This shell covers a 1U server between rack ears 435 ±0.3 mm apart and bears a 100 N pull; from the middle of its rear rim, the ears' slots (3.4 high, 4.8 deep) lie at y 17.5 and -9, z 12.5. At the right, a catch that slides 4 mm left on two 5 mm springs at y ±16.3 puts two 3 x 4.4 pins through the end and a 13 x 21.6 grip through the face at x 196; a lock with a 15 mm head and 10.5 mm face sits at x 176, four pairs of light nibs, 2.2 and 1.8 thick, stand 6 apart about x -179.5 at y 16.5 and 13.3, and a 19.5 x 9 oval label at x -2.5. Plates screw on behind with 2.5 mm thread-forming screws at z 9, 13 and 19.25; the one at z 13 is a flanged aluminium frame, which carries a 4 mm foam filter left of x 162 and keeps the pull from bowing the shell off its pins; 28 l/s of air must pass, height is at most 43.65 mm, UL 94 V-0 applies and we need 20,000 yearly.

The flame rating and the many ribs, bosses and holes point to one injection moulding in PC-ABS V0. It is 434 x 43 mm, which leaves 0.5 mm to each ear, with 2 mm walls and 1° of draft.

Two fixed pins at the left, 3 mm high, 4.4 mm deep and 3 mm long, hook the ear. They are deeper than high because the pull bends them forward, and 0.5 mm fillets ease their roots. They and the catch's holes at the right need a side core at each end.

Air passes 27 hexagonal cells, 10 mm wide, with about 55 cm² open: 28 l/s moves at 5 m/s. The bars between them are hollow behind, to keep the wall even.

Ribs guide the catch and seat its springs, a collar centres the lock's head, and ribs part the light channels. The screw pilots run on into the wall, so that the bosses don't sink the face.

The part in CadQuery (millimetres):

```python
"""Body."""

import cadquery as cq
from math import radians, sqrt, tan

LENGTH, HEIGHT, CORNER_R, EDGE_R = 434, 43, 1, 0.8
DEPTH, WALL, RIB, INSIDE_R = 28, 2, 1.2, 0.5
DRAFT, RIB_DRAFT = 1, 0.5
PLAY, GUIDE_PLAY = 0.2, 0.15  # clearance a side: in general, and in the slider's guides
BAND = 18.5  # the flat between the two facets
BAND_END, PAD_X, BASE_X, LEDGE_X = 181, 189, 202.5, -214.5  # where the face steps down toward its ends
LEDGE_Y, WEB_Y, PAD_Y, BASE_Y = 13.5, 14, 15, 19  # where these steps run out into the facets
NOTCH_X, NOTCH_L, NOTCH_H = -108, 51, 4.5


def level(y):
    """The z of the facet at height y."""
    return DEPTH + BAND / 2 - abs(y)


LEDGE_Z, WEB_Z, PAD_Z, BASE_Z = level(LEDGE_Y), level(WEB_Y), level(PAD_Y), level(BASE_Y)
SEAT_Z = WEB_Z - WALL  # the back of the cells' rims
CELLS, CELL_PITCH, CELL_X0 = 27, 14, -205.5
CELL_W, CELL_TIP = 10, 18
VENT_Y, SHORT_Y = 11.75, 7.5
SHORT_CELLS, NOTCH_CELLS = (1, 2, 3, 13, 14, 15, 16, 26), (6, 7, 8)
CELL_RIM, TIP_SINK = 1.3, 1
CELL_X = [CELL_X0 + i * CELL_PITCH for i in range(CELLS)]
PIN_D, PIN_OUT, PIN_Y = 3, 3, (17.5, -9)
PIN_DEPTH, PIN_Z, PIN_ROOT_R = 4.4, 12.5, 0.5  # oblong along the pull, and near the body's neutral axis
PIN_TAPER, PIN_FRONT_TAPER = 0.8, 0.3  # lead-in at the tip, less on the side that bears a pull
PANEL_X, PANEL_Y = (-179.5, 167.5), (11.5, 20)
PANEL_FOOT, PANEL_TOP = 26, 32.5
PANEL_ANGLE, PANEL_SINK = 35, 0.3
FILM, FILM_GAP = 0.3, 0.4
BADGE_X, BADGE_Y, BADGE_L, BADGE_H, BADGE_TILT = (CELL_X[14] + CELL_X[15]) / 2, 15.3, 19.5, 9, 8
BADGE_SEAT = cq.Plane(origin=(BADGE_X, BADGE_Y, level(BADGE_Y)), xDir=(1, 0, 0), normal=(0, 1, 1))
FRAME_Z = 13
PARTITION_X = 163
LAMPS, LAMP_PITCH = 4, 6
NIBS = ((16.5, 2.2), (13.3, 1.8))  # height and diameter: symbol window, lamp
ROD_Y = 14.9
ROD_H = 5.6
BRIDGE_T = 1.2
BAFFLE_Z = FRAME_Z + BRIDGE_T
WINDOW_X, WINDOW_H, WINDOW_R = 189.5, 22, 3
STROKE = 4
TAIL_Y = 12
HEAD_X = 203
END_X = LENGTH / 2 - WALL - PIN_Z * tan(radians(DRAFT))  # the end wall, which stops the slider
SPRING_D = 5
SPRING_FITTED = 15
SPRING_Y = 16.3
SPRING_X = HEAD_X - SPRING_FITTED
LOCK_X = 176
LOCK_FACE_D = 10.5
LOCK_HEAD_D, LOCK_HEAD_H, LOCK_RIM, LOCK_Z = 15, 4, 1, 22.25  # the head lies behind the face
LOCK_FIT = 0.1
NUT_H = 3
PLATE_Z = LOCK_Z - NUT_H
COVER_Z = 9
PILOT_D = 2
BOSS_D = 5
FRAME_SCREW_X, FRAME_SCREW_Y = [CELL_X[i] + CELL_PITCH / 2 for i in (0, 9, 16, 24)], 12.7
FRAME_SCREWS = [(x, s * FRAME_SCREW_Y) for x in FRAME_SCREW_X for s in (1, -1)]
SEAT_SCREW_X, SEAT_SCREW_Y, FORK_X = 185, 15.5, 209  # the bosses on the springs' seats and in the slider's fork
COVER_SCREWS = [(SEAT_SCREW_X, SEAT_SCREW_Y), (SEAT_SCREW_X, -SEAT_SCREW_Y), (FORK_X, 0)]
PLATE_SCREW_X, PLATE_SCREW_Y = 5.7, 9.4  # from the lock's axis
PLATE_SCREWS = [(LOCK_X + i * PLATE_SCREW_X, j * PLATE_SCREW_Y) for i, j in ((1, 1), (1, -1), (-1, -1))]
BOSSES = (FRAME_Z, FRAME_SCREWS), (COVER_Z, COVER_SCREWS), (PLATE_Z, PLATE_SCREWS)


def panel_level(y):
    """The z of a sunk panel's floor at height y."""
    return level(PANEL_Y[1]) - PANEL_SINK + (PANEL_Y[1] - y) * tan(radians(PANEL_ANGLE))


def section(points, z, radii, grow):
    """The wire at height z of a counterclockwise polygon with rounded corners, moved out by grow."""
    corners = [cq.Vector(x, y, z) for x, y in points]
    normals = [(b - a).cross(cq.Vector(0, 0, 1)).normalized() for a, b in zip(corners, corners[1:] + corners[:1])]
    bends = []
    for p, m, n, r in zip(corners, normals[-1:] + normals[:-1], normals, radii):
        miter = (m + n) * (1 / (1 + m.dot(n)))
        if r:
            bend = r if m.cross(n).z > 0 else -r
            centre = p - miter * bend
            bends.append([centre + d * (bend + grow) for d in (m, (m + n).normalized(), n)])
        else:
            bends.append([p + miter * grow])
    edges = []
    for bend, following in zip(bends, bends[1:] + bends[:1]):
        if len(bend) == 3:
            edges.append(cq.Edge.makeThreePointArc(*bend))
        edges.append(cq.Edge.makeLine(bend[-1], following[0]))
    return cq.Wire.assembleEdges(edges)


def drafted(points, z, amount, angle=DRAFT, r=0, grow=0):
    """Extrudes a polygon along z with draft: it narrows on its way, or widens if the angle is negative.

    r is the radius of all corners, or a tuple with one for each."""
    radii = r if isinstance(r, tuple) else (r,) * len(points)
    end_grow = grow - abs(amount) * tan(radians(angle))
    return cq.Solid.makeLoft([section(points, z, radii, grow), section(points, z + amount, radii, end_grow)], True)


def drafted_rounds(places, radius, z, amount, angle=DRAFT):
    """The same for circles."""
    end_radius = radius - amount * tan(radians(angle))
    return cq.Compound.makeCompound(
        [cq.Solid.makeCone(radius, end_radius, amount, cq.Vector(x, y, z)) for x, y in places]
    )


def box(x0, x1, y0, y1):
    return [(x0, y0), (x1, y0), (x1, y1), (x0, y1)]


def outline(inset):
    """The corners of the bezel's outline with its notch, moved in by inset."""
    x, y = LENGTH / 2 - inset, HEIGHT / 2 - inset
    mouth = NOTCH_L / 2 + inset * tan(radians(45 / 2))
    notch = [(mouth, y), (mouth - NOTCH_H, y - NOTCH_H), (NOTCH_H - mouth, y - NOTCH_H), (-mouth, y)]
    return [(-x, -y), (x, -y), (x, y), *((NOTCH_X + u, v) for u, v in notch), (-x, y)]


def hexagon(grow=0, top=None):
    """The corners of a cell, cut off at height top if given."""
    x, y = CELL_W / 2 + grow, BAND / 2 + grow / 4
    tip = CELL_TIP + 2 * grow
    if top is None:
        upper = [(x, y), (0, tip), (-x, y)]
    elif top < y:
        upper = [(x, top), (-x, top)]
    else:
        u = x * (tip - top) / (tip - y)
        upper = [(x, y), (u, top), (-u, top), (-x, y)]
    return [(0, -tip), (x, -y), *upper, (-x, -y)]


def vent(i):
    """The opening of cell i about the cell's middle: x0, x1, y0, y1. The two end cells are half open."""
    half = CELL_PITCH / 2
    return 0 if i == 0 else -half, 0 if i == CELLS - 1 else half, -VENT_Y, SHORT_Y if i in SHORT_CELLS else VENT_Y


def panels(inset):
    """What the two sunk panels take from the face, or with inset from the room behind it."""
    (y0, y1), foot, top = PANEL_Y, PANEL_FOOT / 2, PANEL_TOP / 2
    floor = cq.Plane(origin=(0, y1, panel_level(y1)), xDir=(1, 0, 0), normal=(0, tan(radians(PANEL_ANGLE)), 1))
    plan = [(-foot, y0), (foot, y0), (top, y1), (-top, y1)]
    pocket = drafted(plan, DEPTH, -DEPTH, r=EDGE_R, grow=CELL_RIM if inset else 0)
    pockets = cq.Compound.makeCompound([pocket.translate(cq.Vector(x, 0, 0)) for x in PANEL_X])
    return cq.Workplane(floor).workplane(offset=-inset).rect(LENGTH, 2 * HEIGHT).extrude(DEPTH).intersect(pockets)


def form(inset):
    """The faceted block of the body, or with inset the room inside it."""
    far, lean = LENGTH / 2 + 10, 0.2
    steps = [(-far, -10), (far, -10), (far, BASE_Z), (BASE_X + lean, BASE_Z), (BASE_X, PAD_Z), (PAD_X, PAD_Z),
             (BAND_END, DEPTH), (CELL_X0 + lean, DEPTH), (CELL_X0, LEDGE_Z), (LEDGE_X + lean, LEDGE_Z), (LEDGE_X, BASE_Z), (-far, BASE_Z)]
    ridge = level(0) - inset * sqrt(2)
    facets = cq.Workplane("YZ").polyline([(-ridge - 1, -1), (ridge + 1, -1), (0, ridge)]).close().extrude(far, both=True)
    profile = cq.Workplane("XZ").polyline(steps).close()
    if inset:
        profile = profile.offset2D(-inset, "intersection")
    block = (
        cq.Workplane(obj=drafted(outline(inset), 0, DEPTH, r=0 if inset else CORNER_R))
        .intersect(facets)
        .intersect(profile.extrude(HEIGHT, both=True))
    )
    return (
        block.faces().filter(lambda f: f.BoundingBox().zmin < PLAY)
        .edges().filter(lambda e: e.BoundingBox().zmin > PLAY)
        .fillet(INSIDE_R if inset else EDGE_R)
        .cut(panels(inset))
    )


def hollow():
    """The room behind the face, less all ribs and bosses that stand in it"""
    skirt = HEIGHT / 2 - WALL / 2
    room = form(WALL)
    # Rims round the cells; the bars between them stay hollow
    rims = [
        drafted(hexagon(CELL_RIM, SHORT_Y + CELL_RIM if i in SHORT_CELLS else None), SEAT_Z, DEPTH - SEAT_Z, -DRAFT)
        .translate(cq.Vector(x, 0, 0))
        for i, x in enumerate(CELL_X)
    ]
    room = room.cut(cq.Compound.makeCompound(rims))
    # Collar that centres the lock's head, and room for its cone
    lock, bore = [(LOCK_X, 0)], LOCK_HEAD_D / 2 + LOCK_FIT
    collar = cq.Workplane(obj=drafted_rounds(lock, bore + RIB, LOCK_Z + PLAY, DEPTH - LOCK_Z, -RIB_DRAFT)).cut(
        drafted_rounds(lock, bore, LOCK_Z + PLAY, DEPTH - LOCK_Z, RIB_DRAFT)
    )
    cone_h = LOCK_HEAD_H - LOCK_RIM - PLAY
    cone = cq.Solid.makeCone(
        LOCK_HEAD_D / 2, LOCK_FACE_D / 2 + PLAY, cone_h, cq.Vector(LOCK_X, 0, LOCK_Z + LOCK_HEAD_H - cone_h)
    )
    room = room.cut(collar).union(cone)
    # Partition between filter and latch, and the bosses
    room = room.cut(drafted(box(PARTITION_X - RIB, PARTITION_X, -skirt, skirt), FRAME_Z, DEPTH, -RIB_DRAFT))
    for z, places in BOSSES:
        room = room.cut(drafted_rounds(places, BOSS_D / 2, z, DEPTH, -RIB_DRAFT))
    # Baffles between the light channels
    baffle_x = [PANEL_X[0] + (i - LAMPS / 2) * LAMP_PITCH for i in range(LAMPS + 1)]
    baffles = [
        drafted(box(x - RIB / 2, x + RIB / 2, ROD_Y - ROD_H / 2, skirt), BAFFLE_Z, DEPTH, -RIB_DRAFT) for x in baffle_x
    ]
    room = room.cut(cq.Compound.makeCompound(baffles))
    # Slider guides with the springs' seats, and a roof over each spring
    guide, guide_end = TAIL_Y + GUIDE_PLAY, HEAD_X - STROKE - WALL
    seat = [(SPRING_X - RIB, guide), (guide_end, guide), (guide_end, guide + RIB),
            (SPRING_X, guide + RIB), (SPRING_X, skirt), (SPRING_X - RIB, skirt)]
    rail = drafted(seat, COVER_Z, DEPTH, -RIB_DRAFT)
    room = room.cut(rail).cut(rail.mirror("XZ"))
    roof_x = SPRING_X - RIB / 2
    for y in (SPRING_Y, -SPRING_Y):
        roof = box(roof_x, roof_x + SPRING_FITTED / 2, y - RIB / 2, y + RIB / 2)
        room = room.cut(drafted(roof, PIN_Z + SPRING_D / 2 + 2 * PLAY, DEPTH, -RIB_DRAFT))
    return room


def pilots():
    """The holes in the bosses, cored into the wall so that the face doesn't sink"""
    holes = [
        hole for z, places in BOSSES for hole in drafted_rounds(places, PILOT_D / 2, z, DEPTH, RIB_DRAFT).Solids()
    ]
    return form(0.7 * WALL).intersect(cq.Compound.makeCompound(holes))


def cell(i):
    """What cell i takes from the face: a hexagonal pocket with blind tips and an open middle."""
    x0, x1, y0, y1 = vent(i)
    sill, tip_z = WEB_Y - TIP_SINK, level(CELL_TIP) - TIP_SINK
    mouth = hexagon(top=y1 if i in SHORT_CELLS + NOTCH_CELLS else None)
    return (
        cq.Workplane("YZ")
        .polyline([(-CELL_TIP, tip_z), (-sill, WEB_Z), (sill, WEB_Z), (CELL_TIP, tip_z), (CELL_TIP, DEPTH), (-CELL_TIP, DEPTH)])
        .close()
        .extrude(CELL_PITCH / 2, both=True)
        .union(drafted(box(x0, x1, y0, VENT_Y), WEB_Z, -WALL))
        .intersect(drafted(mouth, DEPTH, tip_z - DEPTH, r=EDGE_R))
        .translate((CELL_X[i], 0, 0))
    )


def pin():
    """An ear pin along x, from inside the end wall to its tapered tip; x = 0 is the body's end."""
    tip_depth = PIN_DEPTH - PIN_TAPER - PIN_FRONT_TAPER
    root = (PIN_OUT - PIN_TAPER, 0, 0)
    shank = (
        cq.Workplane("YZ", origin=root)
        .slot2D(PIN_DEPTH, PIN_D, 90)
        .extrude(-(PIN_OUT - PIN_TAPER + WALL + 2 * PLAY))
    )
    return (
        cq.Workplane("YZ", origin=root)
        .slot2D(PIN_DEPTH, PIN_D, 90)
        .workplane(offset=PIN_TAPER, origin=root)
        .center(0, (PIN_TAPER - PIN_FRONT_TAPER) / 2)
        .slot2D(tip_depth, PIN_D - 2 * PIN_TAPER, 90)
        .loft()
        .union(shank)
    )


def latch_holes():
    """Where the latch pins pass the right end wall."""
    return (
        cq.Workplane("YZ", origin=(END_X - PLAY, 0, 0))
        .pushPoints([(y, PIN_Z) for y in PIN_Y])
        .slot2D(PIN_DEPTH + 2 * GUIDE_PLAY, PIN_D + 2 * GUIDE_PLAY, 90)
        .extrude(2 * WALL)
    )


body = form(0)
# Fixed pins at the left, blended at their roots
ear_pin = pin().rotate((0, 0, 0), (0, 0, 1), 180)
for y in PIN_Y:
    body = body.union(ear_pin.translate((-LENGTH / 2, y, PIN_Z)))
end_face = min(
    (f for f in body.faces().vals() if len(f.innerWires()) == len(PIN_Y)), key=lambda f: f.Center().x
)
body = body.newObject([e for w in end_face.innerWires() for e in w.Edges()]).fillet(PIN_ROOT_R)
cells = [s for i in range(CELLS) for s in cell(i).solids().vals()]
body = body.cut(hollow()).cut(pilots()).cut(latch_holes()).cut(cq.Compound.makeCompound(cells))
# Recess for the badge
badge = (
    cq.Workplane(BADGE_SEAT)
    .workplane(offset=-FILM)
    .ellipse(BADGE_L / 2 + FILM_GAP, BADGE_H / 2 + FILM_GAP, rotation_angle=BADGE_TILT)
    .val()
)
body = body.cut(cq.Solid.extrudeLinear(cq.Face.makeFromWires(badge), cq.Vector(0, 0, WALL)))
# Holes for the light pipe's nibs; the upper row's symbols are plain round windows
for y, d in NIBS:
    places = [(PANEL_X[0] + (i - (LAMPS - 1) / 2) * LAMP_PITCH, y) for i in range(LAMPS)]
    body = body.cut(drafted_rounds(places, d / 2 + PLAY, BAFFLE_Z, DEPTH, -RIB_DRAFT))
# Window for the lock's face
body = body.cut(drafted_rounds([(LOCK_X, 0)], LOCK_FACE_D / 2 + PLAY, LOCK_Z + LOCK_HEAD_H, WALL, -DRAFT))
# Window for the grip
window = box(WINDOW_X, BASE_X + PLAY, -WINDOW_H / 2, WINDOW_H / 2)
body = body.cut(drafted(window, BASE_Z - WALL, DEPTH, -DRAFT, r=(WINDOW_R, 0, 0, WINDOW_R)))

result = body
```
